The front of a tracked robot's hull needs closing between two side sheets 606 mm apart. With x forward from the hull's middle, y left and z up from the ground, the side sheets' edge runs through (x, z) = (700, 310), (780, 310), (840, 380), (840, 535) and (800, 632.5). The floor joins at x = 700 and the deck at the top.

The upper slope takes, at mid-height, a 22 mm stop button at y = -130, a 24 mm isolator at -235 and a 24 mm charging socket at 0. The upright face takes a 24 mm camera at y = 0, z = 480, and two 12 mm pull handles at y = ±164, z = 513.5. A 20 mm drain valve sits at x = 750, y = 0. Two drive supports stand on the flat at x = 720, y = ±218, with up to 500 N each in a jolt. It must keep out mud and spray; 200 a year.

The nose must follow a five-point outline and stay tight, so I make it from one sheet with three folds. Separate panels would add three welded seams across the hull, each a possible leak.

I choose 2 mm S235. It folds easily and welds well, and the folds break the front into strips no more than 155 mm high, which stiffens them. The inside bend radius is 2.5 mm. The blank is 606 mm wide, so it drops between the side sheets and is welded along its edges.

All openings are laser-cut in the flat. Those for the panel fittings are 0.5 mm over the thread (22.5, 24.5 and 12.5 mm), so the fittings still enter after powder coating. The drain hole is a plain 20 mm, to suit the valve's groove. It lies in the lowest flat, where water gathers when the robot stands nose down.

CAD program (build123d, mm):

```python
"""Hull nose."""

import math
from build123d import *

RIGHT, LEFT = SIDES = (-1, 1)
FITTING_PLAY = 0.5  # round a gland, switch or socket in a coated wall
HULL_T, DECK_T, HULL_W, HULL_BEND = 2, 2.5, 610, 2.5
FLOOR_Z, FLOOR_L = 310, 1400
DECK_Z = 635
HULL_TOP, INSIDE_Z = DECK_Z - DECK_T, FLOOR_Z + HULL_T
CHIN_X, END_X, BROW_X = 780, 840, 800
END_LOW, END_HIGH = 380, 535
HULL_END = [(CHIN_X, FLOOR_Z), (END_X, END_LOW), (END_X, END_HIGH), (BROW_X, HULL_TOP)]
DRAIN_X = 750  # near the lower fold, where water gathers when the robot stands nose down
STOP_Y, ISOLATOR_Y, CHARGE_Y = -130, -235, 0  # stop button, isolator and charging socket stand in a row on the nose's brow
STOP_M, ISOLATOR_M, CHARGE_M = 22, 24, 24
NOSE_CAMERA_Z = 480
SPROCKET_Z = 420
MOTOR_Y = 218
LEVER_L = 108
LEVER_LEAN = 30
RELEASE_M = 12
CABLE_HOLE = 20


def polar(length, angle):
    return Vector(length * math.cos(math.radians(angle)), length * math.sin(math.radians(angle)))


BROW = Plane(((END_X + BROW_X) / 2, 0, (END_HIGH + HULL_TOP) / 2), (0, 1, 0), (HULL_TOP - END_HIGH, 0, END_X - BROW_X))  # the nose's upper slope
Z = Vector(0, 0, 1)
RELEASE_Y, RELEASE_Z, _ = Vector(MOTOR_Y, SPROCKET_Z) + polar(LEVER_L, 90 + LEVER_LEAN)


def corner_at(sketch, point):
    return sketch.vertices().sort_by_distance(Vector(point))[0]


def inner_face(points, thick):
    points = [Vector(p) for p in points]
    inward = [Z.cross((b - a).normalized()) for a, b in zip(points, points[1:])]
    return [p + (a + b) * (thick / (1 + a.dot(b))) for p, a, b in zip(points, inward[:1] + inward, inward + inward[-1:])]


def folded(points, thick, radius):
    """Section of a folded sheet: its outer face runs through the points, turning left at each bend."""
    inner = inner_face(points, thick)
    with BuildSketch() as section:
        Polygon(*points, *inner[::-1], align=None)
        fillet([corner_at(section, p) for p in inner[1:-1]], radius)
        fillet([corner_at(section, p) for p in points[1:-1]], radius + thick)
    return section.sketch


def hull_end():
    with BuildPart() as end:
        extrude(Plane.XZ * folded([(FLOOR_L / 2, FLOOR_Z), *HULL_END], HULL_T, HULL_BEND), HULL_W / 2 - HULL_T, both=True)
        with Locations((DRAIN_X, 0, INSIDE_Z)):
            Hole(CABLE_HOLE / 2, HULL_T)
    return end.part


with BuildPart() as nose:
    add(hull_end())
    with BuildSketch(BROW):
        for y, size in ((STOP_Y, STOP_M), (ISOLATOR_Y, ISOLATOR_M), (CHARGE_Y, CHARGE_M)):
            with Locations((y, 0)):
                Circle((size + FITTING_PLAY) / 2)
    extrude(amount=-HULL_T, mode=Mode.SUBTRACT)
    with BuildSketch(Plane.YZ.offset(END_X)):
        with Locations((0, NOSE_CAMERA_Z)):
            Circle((CHARGE_M + FITTING_PLAY) / 2)
        with Locations(*[(side * RELEASE_Y, RELEASE_Z) for side in SIDES]):
            Circle((RELEASE_M + FITTING_PLAY) / 2)
    extrude(amount=-HULL_T, mode=Mode.SUBTRACT)

result = nose.part
```
